Lowest structural member of a 500 mm wide delivery cart; 40 a year. Origin: mid-axle, y forward.

- Two 10 mm walls stand at x = ±107; M5 at y = −270, −180, −125, 10, 165, 210, 280
- Sprung swivel castors at (±145, ±245), wheels trailing by 30 mm: 46 mm passage, M5 at ±23; shocks 1,000 N upward
- Suspension blocks below at (±138, −154.5): M6 at ±12, ±8; 6 mm dowels at x ±31, aimed within 0.2°
- Bumper guides at (±80, 165.5 and 266.5): M5 at ±14, ±10.5
- Sensor holder: M5 at (±20, 160)
- Charger: M4 at (±72, −278 and −312)
- Skin brackets: M4 pairs, 12 apart, at (±221.5, ±188), (±205, −247), (±116.6, −318)
- Cable clips: M4 at (13, 40), (13, −70), (13, −180); cable bush, 34 mm, at (0, 186)
- Drives pass through x beyond 116, y −110 to 185; beyond x = 192 only to y = 166
- The bumper's frame comes back to y = 305; the inside of its skin, at the corners, to a 69.3 mm radius about (±147.6, 249.9)
- Carries a 19 kg battery

Nearly everything bolts on from above or below, so a flat plate does the job. I laser-cut it from 6 mm 6061-T6, then drill, tap and ream the small holes in a jig. At 40 a year that needs no costly tool.

The castors set the thickness. With the wheel swung outward, a 1,000 N shock acts 33 + 30 = 63 mm outside the wall's face. Over a strip taken as 78 mm wide it gives 63,000 / (78 × 6² / 6) = 135 MPa, a little over half of yield (240 MPa).

Two side openings let the drives through, and leave a 228 mm waist between them, which the walls stiffen. The front edge is straight at y = 300, 5 mm short of the bumper's frame at full stroke. Whole corners, at x = ±195, would then stand only 0.3 mm from the bumper's skin, less than a formed skin varies. So both are cut off, 10 mm along each edge, which leaves 2 mm. The castor holes are 52 mm wide.

Each suspension block's inner dowel has a 6.03 mm reamed hole, which places it. The outer hole is 6.2 mm, so the dowels' distance needn't be exact.

The model, in CadQuery:

```python
"""Floor plate. Here z = 0 is the ground, 100 below the axle."""

import math
import cadquery as cq

BASE_W = 500
SIDE_RUN = 200  # the sides are straight this far ahead of and behind the axle
SHOULDER_R, FACET_ANGLE, FACET_L = 60, 22, 76
NOSE_FACET = 56  # the fixed nose has shorter facets than tail and bumper, which thus stands 18 proud of it
CORNER_R, CORNER_ANGLE = 75, 78
CROWN_R, CROWN_Z = 2400, 213  # the walls bulge; widest at CROWN_Z
HALF_W = BASE_W / 2
SIDES = (1, -1)  # right, left
CLEAR = {5: 5.5, 6: 6.6}


def cos(degrees):
    return math.cos(math.radians(degrees))


def polar(r, degrees):
    return cq.Vector(r * cos(degrees), r * math.sin(math.radians(degrees)))


def within(frames, places):
    return [frame + place for frame in frames for place in places]


def four(x, y):
    return [cq.Vector(i * x, j * y) for j in SIDES for i in SIDES]


SHOULDER = cq.Vector(HALF_W - SHOULDER_R, SIDE_RUN)  # centre of the first arc in the front right quarter of the base's plan


def end_arcs(facet):
    """The centres of the corner's arc and of the end's, and the end's radius, behind a facet of that length."""
    corner = SHOULDER + polar(SHOULDER_R - CORNER_R, FACET_ANGLE) + polar(facet, FACET_ANGLE + 90)
    r = CORNER_R + corner.x / cos(CORNER_ANGLE)
    return corner, corner - polar(r - CORNER_R, CORNER_ANGLE), r


def crown(z):
    """How far the base's wall lies in from its widest line."""
    return (z - CROWN_Z) ** 2 / (2 * CROWN_R)


BRACKET_RISE = 22
PLATE_T, FLOOR_Z = 6, 100
FLOOR_TOP = FLOOR_Z + PLATE_T
LOW_Z = FLOOR_TOP + BRACKET_RISE
BRACKET_HOLES = [(x, 27) for x in (-6, 6)]  # along the wall, and in from it


def quarter(inset, facet):
    """The front right quarter of a plate within the base's outline, with a facet of that length."""
    corner, end, end_r = end_arcs(facet)
    return (
        cq.Workplane("XY", origin=(0, 0, FLOOR_Z))
        .lineTo(HALF_W - inset, 0)
        .lineTo(HALF_W - inset, SIDE_RUN)
        .threePointArc(
            SHOULDER + polar(SHOULDER_R - inset, FACET_ANGLE / 2),
            SHOULDER + polar(SHOULDER_R - inset, FACET_ANGLE),
        )
        .polarLine(facet, FACET_ANGLE + 90)
        .threePointArc(
            corner + polar(CORNER_R - inset, (FACET_ANGLE + CORNER_ANGLE) / 2),
            corner + polar(CORNER_R - inset, CORNER_ANGLE),
        )
        .threePointArc(
            end + polar(end_r - inset, (CORNER_ANGLE + 90) / 2),
            end + polar(end_r - inset, 90),
        )
        .close()
        .extrude(PLATE_T)
    )


def on_wall(point, bearing):
    """The holes of a bracket at the base's wall. `point` lies on the widest outline, which faces `bearing` there."""
    return [point - polar(crown(LOW_Z) + y, bearing) + polar(x, bearing + 90) for x, y in BRACKET_HOLES]


def on_tail(x):
    _, centre, r = end_arcs(FACET_L)
    bearing = -math.degrees(math.acos(x / r))
    return on_wall(polar(r, bearing) - centre, bearing)


def on_side(side, y):
    return on_wall(cq.Vector(side * HALF_W, y), 90 - 90 * side)


def on_rear_facet(side):
    middle = SHOULDER + polar(SHOULDER_R, FACET_ANGLE) + polar(FACET_L / 2, FACET_ANGLE + 90)
    return on_wall(cq.Vector(side * middle.x, -middle.y), side * (90 - FACET_ANGLE) - 90)


LOW_BRACKETS = [
    *[on_side(side, s * 188) for side in SIDES for s in SIDES],
    *[on_rear_facet(side) for side in SIDES],
    *[on_tail(s * 121) for s in SIDES],
]
DRIVE_X, ARM_ANGLE = 116, 15
PIVOT_X = -160
CASE_H = 44
CLEVISES = [cq.Vector(s * (DRIVE_X + CASE_H / 2), PIVOT_X * cos(ARM_ANGLE)) for s in SIDES]  # they hang under the floor plate
CLEVIS_HOLES = four(12, 8)
CLEVIS_DOWELS = [cq.Vector(s * 31, 0) for s in SIDES]
CASTOR_HOLE = 52
HOUSING_HOLES = four(23, 23)
PLATE_INSET = 16
WALL_X = 107
WALL_SCREW_Y = (-270, -180, -125, 10, 165)
TOE_SCREW_Y = (210, 280)
CASTOR_X = 145
CASTOR_Y = 245
NOSE_CUT = 300
PORT_D = 34
RISER_Y = 186
CLIP_REACH = 13
CLIP_HOLES = [cq.Vector(CLIP_REACH, y) for y in (40, -70, -180)]
CASTORS = four(CASTOR_X, CASTOR_Y)
WALL_HOLES = [cq.Vector(s * WALL_X, y) for s in SIDES for y in WALL_SCREW_Y + TOE_SCREW_Y]
GUIDE_X, GUIDE_Y, GUIDE_L = 80, (148, 284), 35  # from the rear guides' back to the front ones' face
GUIDES = [cq.Vector(s * GUIDE_X, y) for y in (GUIDE_Y[1] - GUIDE_L / 2, GUIDE_Y[0] + GUIDE_L / 2) for s in SIDES]
GUIDE_HOLES = four(14, 10.5)
HOLDER_HOLES = [cq.Vector(s * 20, GUIDE_Y[0] + 12) for s in SIDES]
CHARGER = cq.Vector(0, -295)
CHARGER_HOLES = four(72, 17)

FLOOR_TAPS = {
    4: [hole for bracket in LOW_BRACKETS for hole in bracket] + within([CHARGER], CHARGER_HOLES) + CLIP_HOLES,
    5: within(CASTORS, HOUSING_HOLES) + HOLDER_HOLES,
}
FLOOR_DOWELS = sorted(within(CLEVISES, CLEVIS_DOWELS), key=lambda p: abs(p.x))
FLOOR_SLIP, FLOOR_WIDE = 6.03, 6.2

well = (
    cq.Workplane("XY", origin=(0, 0, FLOOR_Z))
    .polyline([(114, -125), (300, -125), (300, 174), (208, 174), (190, 192), (114, 192)])
    .close()
    .extrude(PLATE_T)
    .edges("|Z")
    .fillet(5)
)

# The front is cut straight, and its corners off, clear of the bumper's skin at full stroke
nose = (
    cq.Workplane("XY", origin=(0, 0, FLOOR_Z))
    .polyline([
        (-HALF_W, NOSE_CUT - 36),
        (-185, NOSE_CUT),
        (185, NOSE_CUT),
        (HALF_W, NOSE_CUT - 36),
        (HALF_W, NOSE_CUT + 100),
        (-HALF_W, NOSE_CUT + 100),
    ])
    .close()
    .extrude(PLATE_T)
)

plate = (
    quarter(PLATE_INSET, FACET_L)
    .mirror("XZ")
    .union(quarter(PLATE_INSET, NOSE_FACET if False else FACET_L))
    .cut(well)
    .mirror("YZ", union=True)
    .cut(nose)
)

plate = (
    plate.copyWorkplane(cq.Workplane("XY", origin=(0, 0, FLOOR_TOP)))
    .pushPoints(CASTORS)
    .hole(CASTOR_HOLE)
    .pushPoints([(0, RISER_Y)])
    .hole(PORT_D)
    .pushPoints(WALL_HOLES + within(GUIDES, GUIDE_HOLES))
    .hole(CLEAR[5])
    .pushPoints(FLOOR_DOWELS[:2])
    .hole(FLOOR_SLIP)
    .pushPoints(FLOOR_DOWELS[2:])
    .hole(FLOOR_WIDE)
    .pushPoints(within(CLEVISES, CLEVIS_HOLES))
    .hole(CLEAR[6])
)
for m, places in FLOOR_TAPS.items():
    plate = plate.pushPoints(places).hole(m)

result = plate
```
